Our motor unit has a clamp for 30 mm arms, but this aircraft's arm is a carbon tube of 25 mm outside diameter. Fill the difference.

The clamp is aluminium, 42 mm long, and split along the level plane through the arm's axis; its halves close by up to 0.3 mm. Measured from the clamp's mouth, the tube ends 42 mm inside and the rotor's axis is 96 mm inside. A 4 mm rivet enters from below, 10 mm inside the mouth, and goes through into the tube.

The rotor lifts with up to 117 N and twists the clamp about the upright axis with 3.3 N·m. Nothing may creep into the motor unit during assembly or work loose in rain and vibration. We build 4,000 arms a year.

The piece must pass clamping pressure evenly to a thin carbon tube, and keep carbon off aluminium, which would corrode where they touch in the wet. Glass-filled nylon does both, and injection moulding suits 8,000 alike.

Each shell is a little less than half a ring, 12.53 mm inside radius and 15 mm outside. The 0.03 mm leaves room for the adhesive that bonds it to the tube. Its long edges stop 0.4 mm short of the split plane. Two shells thus stand 0.8 mm apart, and the clamp closes on the tube before they can touch.

A collar at the outer end stands 1.2 mm proud of the clamp's bore. Its face lies 0.1 mm outside the mouth at the bore and 0.4 mm at the rim. The lower shell therefore takes its depth from the rivet hole, the upper one is bonded level with it, and the collar stops both from creeping inward. The lift makes 117 × 0.096 = 11 N·m at the mouth, so the shell bears over practically the whole 42 mm.

Both shells have the 4.1 mm rivet hole, so one mould serves top and bottom. It parts at the long edges.

The part in build123d (millimetres):

```python
"""Reducing shell, as it lies on top of the tube.

x runs along the arm's axis into the clamp, with its zero at the rotor's axis, so the clamp's mouth is at x = -96; z is up from the split plane.
"""

import math
from build123d import *

TUBE_D = 25
DRAFT = 1
CLAMP_MOUTH = -96
CLAMP_END = -54
CLAMP_BORE = 30
POD_RIVET_AT = -86
POD_RIVET = 4
UP = (Align.CENTER, Align.CENTER, Align.MIN)


def inset(points, by):
    """The polygon with each side moved inward, all alike or each by its own amount."""
    by = by if isinstance(by, list) else [by] * len(points)
    sides = []
    for a, b, d in zip(points, [*points[1:], points[0]], by):
        n = Vector(a[1] - b[1], b[0] - a[0]).normalized()
        sides.append((n.X, n.Y, n.X * a[0] + n.Y * a[1] + d))
    return [((c * e - b * f) / (a * e - b * d), (a * f - c * d) / (a * e - b * d)) for (a, b, c), (d, e, f) in zip([sides[-1], *sides], sides)]


def contour(points, z=0, blend=0):
    """A level face through the points, its corners blended over that length."""
    p = [Vector(x, y, z) for x, y in points]
    if not blend:
        return Face(Wire.make_polygon(p))
    ends = [(b + (a - b).normalized() * blend, b, b + (c - b).normalized() * blend) for a, b, c in zip([p[-1], *p], p, [*p[1:], p[0]])]
    return Face(Wire([e for bend, after in zip(ends, [*ends[1:], ends[0]]) for e in (Edge.make_bezier(*bend), Edge.make_line(bend[2], after[0]))]))


def drafted(points, low, high, draft=DRAFT, blend=0):
    """A prism from low to high that narrows toward high."""
    return Solid.make_loft([contour(points, low, blend).outer_wire(), contour(inset(points, abs(high - low) * math.tan(math.radians(draft))), high, blend).outer_wire()], ruled=True)


def oblong(x0, x1, y0, y1):
    return [(x0, y0), (x1, y0), (x1, y1), (x0, y1)]


def turned(profile, axis=Axis.Z, angle=360):
    """A solid of revolution from (radius, height) points about Z, or (length, radius) points about X."""
    points = [(a, 0, b) if axis == Axis.Z else (a, b, 0) for a, b in profile]
    return Solid.revolve(Face(Wire.make_polygon(points)), angle, axis)


with BuildPart() as p:
    add(turned([(CLAMP_MOUTH - 2, TUBE_D / 2 + 0.5), (CLAMP_MOUTH - 1.5, TUBE_D / 2 + 0.03), (CLAMP_END, TUBE_D / 2 + 0.03), (CLAMP_END, CLAMP_BORE / 2), (CLAMP_MOUTH - 0.1, CLAMP_BORE / 2),
                (CLAMP_MOUTH - 0.4, CLAMP_BORE / 2 + 1.2), (CLAMP_MOUTH - 2, CLAMP_BORE / 2 + 1.2)], Axis.X))
    add(drafted(oblong(CLAMP_MOUTH - 1.95, CLAMP_END - 0.3, -20, 20), 0.4, 20, 0.7), mode=Mode.INTERSECT)
    with Locations((POD_RIVET_AT, 0)):
        Cylinder((POD_RIVET + 0.1) / 2, CLAMP_BORE, align=UP, mode=Mode.SUBTRACT)

result = p.part
```
